This panel closes the top of a robotic mower's floating cover and frames the hand controls. Sizes in mm; y runs rearward from the drive axle, z up from the ground.

- Lies flush in a recess 483 long (y −141 to 342) and about 298 at its widest, with an even gap except at the tail, where the recess opens into a hand grip about 105 wide.
- The deck below has 4 mm holes at (±42, −116), (±130, 205) and (±84, 292), all at z 190, and at (±98, 25), z 214. Nothing may show on top.
- Controls stand on the chassis and do not move with the panel: a knob 56 across at (0, 125), top z 232, buttons 73 wide from y 186 to 280, and two turn locks for the cover at (±37, 294), top z 206.5.
- The panel shifts up to 8 any way with the cover. Fingers must still reach the controls.
- Smoked, glossy look. Survives hail and a dropped hand tool.
- 50,000 a year.

A smoked gloss that also takes a dropped tool suggests polycarbonate, injection moulded at 2.8 mm. The top continues the cover's curve, and the edge stands 1 mm inside the recess.

Eight bosses reach down to the deck and take 3.5 mm thread-forming screws from below. Their cored holes run on to 2 mm under the outer surface, measured square to it and with their ends slanted to match. Cores that stopped 4.5 mm under it would leave up to 4.5 mm of plastic against 2.8 beside it, and the bosses' own walls are over 2 mm, so the gloss would sink at all eight. For the same reason a groove 0.8 mm deep and about 1.6 wide runs in the underside round each boss, and leaves 2 mm of panel there too. At (±130, 205) the top falls at over 50°, and a flat end 2 mm straight below it would leave only about 0.3 mm at its low side. The screws go 10 mm in, well short of the cores' ends. The bosses' walls stay about 2.5 mm thick where they meet the panel, so some sink may remain, most likely at that steep pair: the first mouldings must show a clean gloss at all eight before the run begins.

The opening is one funnel round knob and buttons. At its narrow lower edge it leaves about 21 mm in front of the knob and 19 mm behind the buttons. With the panel pushed 8 mm aside, 13 and 11 mm remain. The funnel's wall runs on as a collar, about 19 mm deep at the crest, which stiffens the panel where most of its middle is missing. Its slope is also the draft. At the tail the collar's foot, at z 208.5, passes 2 mm above the locks when the cover is at rest. Pushed 8 mm forward, the panel hides the locks' finger ribs, so fingers reach these only once the cover has sprung back.

Two fine grooves run along the top.

The model, in FreeCAD:

```python
"""Top panel. The smoked panel, with the opening for knob and buttons."""

import math
import FreeCAD as App
import Part
from FreeCAD import Vector

BODY_CREASES = [0, 0, 2.5, 9, 6, 2.5, 0, 1.5, 1.5, 0]  # side, side, shoulder, fender crest, valley, panel edge, crown, recess top, recess foot, middle
BODY = [
    (0, [(177, -110, 40), (176, -135, 40), (156, -161, 40), (139, -170, 40), (119, -177, 40), (105, -181, 40), (90, -185, 40), (76, -189, 40), (65, -191, 40), (31, -196, 40)]),
    (0, [(177, -104, 62), (175, -133, 75), (156, -159, 85), (139, -168, 88), (121, -175, 89), (104, -180, 88), (90, -183, 89), (76, -187, 88), (64, -189, 88), (30, -194, 88)]),
    (1.5, [(176, -99, 80), (173, -128, 101), (163, -144, 119), (140, -159, 130), (119, -168, 134), (100, -174, 136), (86, -180, 132), (73, -185, 120), (63, -188, 112), (31, -192, 111)]),
    (1.5, [(176, -96, 84), (173, -126, 106), (164, -141, 126), (140, -156, 138), (119, -165, 142), (99, -172, 142), (83, -177, 138), (71, -182, 125), (61, -184, 119), (30, -188, 118)]),
    (0, [(175, -88, 102), (173, -116, 129), (167, -126, 153), (146, -141, 163), (122, -157, 164), (101, -166, 163), (86, -171, 161), (72, -175, 159), (62, -177, 157), (31, -182, 156)]),
    (10, [(175, -74, 114), (173, -101, 148), (169, -105, 176), (147, -117, 190), (122, -137, 185), (102, -149, 183), (88, -154, 184), (74, -157, 184), (63, -159, 184), (30, -161, 184)]),
    (4, [(175, -64, 122), (175, -86, 160), (171, -88, 191), (146, -98, 207), (119, -117, 197), (99, -129, 196), (86, -135, 195), (74, -138, 195), (63, -139, 195), (30, -141, 195)]),
    (5, [(175, -54, 128), (175, -73, 171), (172, -72, 203), (146, -81, 220), (119, -97, 205), (95, -106, 212), (84, -112, 212), (72, -114, 214), (63, -115, 214), (30, -119, 215)]),
    (2, [(175, -48, 130), (176, -65, 176), (172, -63, 208), (148, -70, 226), (120, -85, 209), (96, -94, 217), (85, -99, 218), (72, -102, 219), (63, -105, 219), (29, -108, 221)]),
    (0, [(174, -42, 132), (176, -57, 180), (172, -55, 213), (148, -61, 231), (120, -76, 212), (96, -85, 220), (86, -90, 221), (77, -93, 222), (70, -96, 219), (30, -100, 220)]),
    (0, [(175, -25, 136), (176, -33, 187), (172, -32, 221), (148, -35, 240), (121, -44, 220), (100, -48, 228), (89, -49, 231), (77, -49, 234), (70, -50, 229), (30, -50, 233)]),
    (0, [(175, -14, 137), (175, -19, 189), (173, -18, 223), (148, -19, 243), (121, -26, 223), (101, -29, 231), (89, -31, 234), (76, -32, 237), (69, -35, 231), (29, -32, 235)]),
    (0, [(175, -5, 137), (174, -5, 189), (172, -5, 224), (147, -5, 244), (121, -11, 225), (102, -15, 232), (87, -18, 235), (63, -22, 240), (56, -24, 235), (30, -19, 236)]),
    (0, [(175, 10, 136), (174, 14, 188), (170, 16, 224), (147, 16, 243), (123, 13, 227), (104, 8, 234), (84, 5, 238), (62, 0, 242), (56, 1, 237), (30, 0, 238)]),
    (0, [(174, 40, 128), (173, 50, 177), (171, 54, 212), (150, 54, 233), (127, 52, 226), (108, 50, 235), (87, 50, 240), (62, 51, 244), (55, 51, 239), (30, 51, 240)]),
    (0, [(175, 75, 113), (173, 85, 155), (172, 90, 189), (157, 89, 212), (138, 87, 221), (114, 86, 236), (88, 87, 241), (63, 87, 244), (56, 87, 240), (31, 86, 240)]),
    (0, [(175, 105, 102), (174, 110, 144), (170, 113, 183), (160, 114, 202), (148, 115, 216), (124, 115, 236), (95, 115, 240), (65, 115, 244), (56, 115, 242), (31, 115, 243)]),
    (0, [(177, 144, 102), (174, 144, 143), (169, 145, 183), (160, 146, 198), (151, 146, 211), (131, 147, 234), (101, 147, 239), (71, 146, 242), (59, 146, 242), (31, 146, 243)]),
    (0, [(174, 193, 112), (168, 194, 149), (161, 194, 185), (153, 195, 196), (144, 195, 207), (127, 196, 230), (99, 196, 236), (74, 197, 238), (61, 196, 239), (31, 196, 239)]),
    (0, [(162, 237, 125), (157, 239, 157), (149, 244, 188), (141, 245, 197), (133, 246, 206), (119, 249, 223), (97, 250, 228), (74, 248, 231), (61, 250, 231), (32, 250, 232)]),
    (0, [(154, 261, 131), (145, 273, 163), (135, 282, 192), (127, 285, 198), (119, 287, 204), (105, 289, 216), (90, 290, 218), (73, 289, 221), (62, 288, 222), (30, 290, 223)]),
    (0, [(155, 271, 134), (137, 295, 165), (119, 310, 192), (111, 313, 197), (102, 317, 201), (88, 318, 209), (76, 318, 210), (63, 321, 211), (52, 321, 212), (26, 323, 214)]),
    (0, [(153, 277, 135), (131, 310, 162), (107, 330, 187), (98, 333, 193), (86, 337, 197), (74, 341, 199), (64, 343, 201), (54, 345, 202), (46, 345, 203), (23, 348, 204)]),
    (0, [(149, 283, 132), (130, 318, 152), (106, 342, 167), (96, 349, 170), (84, 356, 172), (73, 360, 173), (62, 363, 175), (53, 365, 175), (43, 367, 176), (22, 371, 178)]),
    (0, [(147, 287, 125), (129, 325, 125), (104, 350, 125), (94, 357, 125), (83, 364, 125), (72, 369, 125), (60, 374, 125), (50, 377, 125), (44, 378, 125), (22, 384, 125)]),
]
PANEL_WALL = 2.8
PANEL_GAP = 1.0
PANEL_THIN = 2.0  # what is left over the bosses' cores and over the groove round each boss, against sink marks
PANEL = [(45, -141, 150), (97, -131, 34), (110, -70, 200), (115, 10, 300), (114, 74, 70), (138, 121, 10), (150, 128, 6), (144, 190, 300), (130, 255, 200), (112, 303, 70), (58, 342, 110)]
OPENING = [(57, 72, 26), (73, 150, 200), (74, 230, 200), (62, 303, 30)]
OPENING_Y, OPENING_Z, OPENING_BOW = 105, 241, 1600  # crest of the skin along the opening, and how gently it falls away
BADGE = [(66, 133), (85, 143), (100, 153), (107, 164), (109, 185), (106, 220), (99, 256), (93, 272), (86, 277), (74, 278), (61, 277)]
DECK_Z, DECK_HIGH = 190, 214
PANEL_SCREWS = [(42, -116, DECK_Z), (98, 25, DECK_HIGH), (130, 205, DECK_Z), (84, 292, DECK_Z)]


def both(points):
    """Points and their mirror images in x."""
    return [(side * p[0], *p[1:]) for p in points for side in (1, -1)]


def whole(half):
    """A symmetric outline from its +x half."""
    return half + [(-p[0], *p[1:]) for p in half[::-1]]


def lean(height, draft):
    return abs(height) * math.tan(math.radians(draft))


def outline(corners, inset=0, z=0):
    """A level wire round corners (x, y, radius), counter-clockwise, moved inward by inset."""
    points, bends = [Vector(x, y, z) for x, y, _ in corners], []
    for k, corner in enumerate(points):
        a = (corner - points[k - 1]).normalize()
        b = (points[(k + 1) % len(points)] - corner).normalize()
        turn, inward = math.atan2(a.cross(b).z, a.dot(b)), Vector(0, 0, 1).cross(a + b).normalize()
        point = corner + inward * (inset / math.cos(turn / 2))
        radius = corners[k][2] and max(corners[k][2] - math.copysign(1, turn) * inset, 0.3)
        reach = radius * math.tan(abs(turn) / 2)
        bends.append((point - a * reach, point + inward * math.copysign(radius / math.cos(turn / 2) - radius, turn), point + b * reach))
    edges = []
    for before, (start, middle, end) in zip(bends[-1:] + bends, bends):
        edges.append(Part.makeLine(before[2], start))
        if (end - start).Length > 1e-6:
            edges.append(Part.Arc(start, middle, end).toShape())
    return Part.Wire(edges)


def pad(corners, z0, z1, draft=1.0, inset=0.0):
    """An outline raised from z0 to z1, narrowing by the draft."""
    return Part.makeLoft([outline(corners, inset, z0), outline(corners, inset + lean(z1 - z0, draft), z1)], True, True)


def peg(d, z0, z1, x=0, y=0, draft=0.7):
    """A round of diameter d at z0, narrowing by the draft toward z1."""
    return Part.makeCone(d / 2, d / 2 - lean(z1 - z0, draft), abs(z1 - z0), Vector(x, y, z0), Vector(0, 0, math.copysign(1, z1 - z0)))


def creased(points, radii):
    """Control points, with one more on each side of every crease."""
    out = []
    for k, (point, radius) in enumerate(zip(points, radii)):
        beside = lambda other: point + (other - point) * min(radius / (other - point).Length, 0.3)
        out += [beside(points[k - 1]), point, beside(points[k + 1])] if radius else [point]
    return out


def faired(points):
    """Points along the cubic B-spline of these control points, closer together at its ends."""
    spans = len(points) - 3
    knots, out = [0, 0, 0, *range(spans + 1), spans, spans, spans], []
    for t in [k + i / steps for k, steps in enumerate([14] + [3] * (spans - 2) + [14]) for i in range(steps)] + [spans]:
        k = min(int(t), spans - 1)
        near = points[k:k + 4]
        for level in (1, 2, 3):
            near = [a + (b - a) * ((t - knots[k + j + level]) / (knots[k + j + 4] - knots[k + j + level])) for j, (a, b) in enumerate(zip(near, near[1:]))]
        out.append(near[0])
    return out


def sunk(net, depth):
    """A net of points moved depth inward, mitred at its creases."""
    def normal(k, j):
        k, j = min(max(k, 0), len(net) - 2), min(max(j, 0), len(net[0]) - 2)
        return (net[k][j + 1] - net[k + 1][j]).cross(net[k + 1][j + 1] - net[k][j]).normalize()

    sums = [[normal(k, j) + normal(k - 1, j) + normal(k, j - 1) + normal(k - 1, j - 1) for j in range(len(row))] for k, row in enumerate(net)]
    return [[point + way * (4 * depth / way.dot(way)) for point, way in zip(*pair)] for pair in zip(net, sums)]


def skin(rows, creases, depth):
    """The solid lofted through the rows, or the room that lies depth inside it."""
    net = [[Vector(*p) for p in whole(points)] for _, points in rows]
    inner = sunk(net, depth)
    for k in (0, -1):
        first, last = net[k][0], net[k][len(net[k]) // 2]
        inner[k] = [Vector(p.x, p.y, first.z + (p.y - first.y) * (last.z - first.z) / (last.y - first.y)) for p in inner[k]]
    wires = []
    for section in zip(*(faired(creased(line, [radius for radius, _ in rows])) for line in zip(*inner))):
        poles = creased(section, creases + creases[::-1])
        spans = len(poles) - 3
        curve = Part.BSplineCurve()
        curve.buildFromPolesMultsKnots(poles, [4] + [1] * (spans - 1) + [4], [float(k) for k in range(spans + 1)], False, 3)
        wires.append(Part.Wire([curve.toShape(), Part.makeLine(poles[-1], poles[0])]))
    return Part.makeLoft(wires, True, False, False, 8)


def body(depth=0.0):
    return skin(BODY, BODY_CREASES, depth)


def mouth(grow, height):
    """The outline of the panel's opening, grown outward, at a height that depends on y."""
    plan = outline(whole(OPENING))
    points = []
    for k in range(48):
        along, edges = plan.Length * k / 48, list(plan.OrderedEdges)
        while along > edges[0].Length:
            along -= edges.pop(0).Length
        t = edges[0].getParameterByLength(along)
        p = edges[0].valueAt(t) + edges[0].tangentAt(t).cross(Vector(0, 0, grow))
        points.append(Vector(p.x, p.y, height(p.y)))
    curve = Part.BSplineCurve()
    curve.interpolate(Points=points, PeriodicFlag=True, Parameters=[float(k) for k in range(49)])
    return Part.Wire([curve.toShape()])


def crown(rise):
    return lambda y: OPENING_Z + rise - (y - OPENING_Y) ** 2 / OPENING_BOW


def skin_z(solid, x, y):
    upright = Part.makeLine(Vector(x, y, 0), Vector(x, y, 300))
    return max(v.Z for v in upright.common(solid).Vertexes)


def boss(screw, root, top, x=0, y=0):
    """A boss for a thread-forming screw, twice as wide as the screw at its top."""
    return peg(2 * screw + 2 * lean(top - root, 0.6), root, top, x, y, 0.6)


def pilot(screw, mouth_z, end, x=0, y=0):
    """The cored hole for a thread-forming screw, with its lead-in."""
    r = 0.41 * screw
    lead_in = Part.makeCone(r + 0.4, r, 0.5, Vector(x, y, mouth_z))
    core = Part.makeCone(r, r - lean(end - mouth_z, 0.5), end - mouth_z - 0.5, Vector(x, y, mouth_z + 0.5))
    return lead_in.fuse(core)


def collar():
    return Part.makeLoft([mouth(11, lambda y: 262), mouth(5.8, crown(3)), mouth(-0.9, crown(-5.2)), mouth(-1.5, lambda y: 229 - 0.068 * y)], True, True)


def funnel():
    return Part.makeLoft([mouth(8, lambda y: 262), mouth(2.5, crown(3)), mouth(-3.3, crown(-4)), mouth(-5, lambda y: 190)], True, True)


def panel_plan():
    return pad(whole(PANEL), 180, 260, -1.5, 0.8 + PANEL_GAP)


def panel_seams(solid):
    curve = Part.BSplineCurve()
    curve.interpolate([Vector(x, y, skin_z(solid, x, y) + 0.2) for x, y in BADGE])
    path = curve.toShape()
    start = path.FirstParameter
    circle = Part.makeCircle(0.6, path.valueAt(start), path.tangentAt(start))
    line = Part.Wire([path]).makePipeShell([Part.Wire([circle])], True, False)
    return [line, line.mirror(Vector(0, 0, 0), Vector(1, 0, 0))]


def panel_room():
    """What lies under the panel, less the collar of its opening and its bosses. In and round each boss it rises to PANEL_THIN under the surface."""
    thin = body(PANEL_THIN)
    reliefs = [peg(11.4, z, 255, x, y).common(thin) for x, y, z in both(PANEL_SCREWS)]
    bosses = [boss(3.5, 255, z, x, y).cut(pilot(3.5, z, 256, x, y)) for x, y, z in both(PANEL_SCREWS)]
    return body(PANEL_WALL).fuse(reliefs).cut([collar()] + bosses)


room = panel_room()
outside = body()
part = outside.common(panel_plan())
part = part.cut([funnel()] + panel_seams(outside))
part = part.cut(room)

result = part
Part.show(result)
```
